If somebody shoves our 65 kg lobby robot, it leans over its casters. Four feet under the chassis must then catch it before the covers touch the ground. In normal driving they touch nothing.

The chassis plate's underside is 36 mm above the floor. Each foot hangs from it on one M5 screw that comes from above through the 4 mm plate. Sills up to 10 mm high pass underneath, and at the start of a ramp the floor rises 7.4 mm below the front foot. Within that, catch the lean as early as you can. In the worst case one foot takes the whole weight, 640 N, while sliding over stone or carpet. Floors are mopped daily and must not be marked. The year's need is 400.

The 10 mm sill sets the height: I leave 12 mm to the floor, so the skid is 24 mm tall. It is a plain 24 mm round, because a lean can come from any direction, and its lower edge has a 7 mm radius to ride over carpet and joints when it lands tilted.

Nylon slides, stands water and is softer than stone. Printed from black PA12 powder it needs no tool. Sliding at a friction of 0.3 pulls with about 190 N at the foot. At the root that is 190 × 24 = 4,600 N mm on a section of 1,350 mm³, or 3.4 MPa, which is low for nylon. A 6 mm hole, 12 mm deep, takes a threaded insert for the M5 screw and leaves 12 mm of solid nylon below it to wear.

The model, in FreeCAD:

```python
"""Skid. It hangs under the chassis plate, from z = 0."""

import FreeCAD as App
import Part
from FreeCAD import Vector

INSERT_LENGTH = {4: 8, 5: 10}
PLATE_Z = 36
SKID_D = 24
SKID_GAP = 12


def rod(d, z0, z1):
    """A cylinder from z0 to z1."""
    return Part.makeCylinder(d / 2, z1 - z0, Vector(0, 0, z0))


def insert_hole(size):
    return rod(size + 1, -INSERT_LENGTH[size] - 2, 2)


skid = rod(SKID_D, SKID_GAP - PLATE_Z, 0)
bottom = [e for e in skid.Edges if abs(e.CenterOfMass.z - (SKID_GAP - PLATE_Z)) < 0.01]
skid = skid.makeFillet(7, bottom)
skid = skid.cut(insert_hole(5))

result = skid
Part.show(result)
```
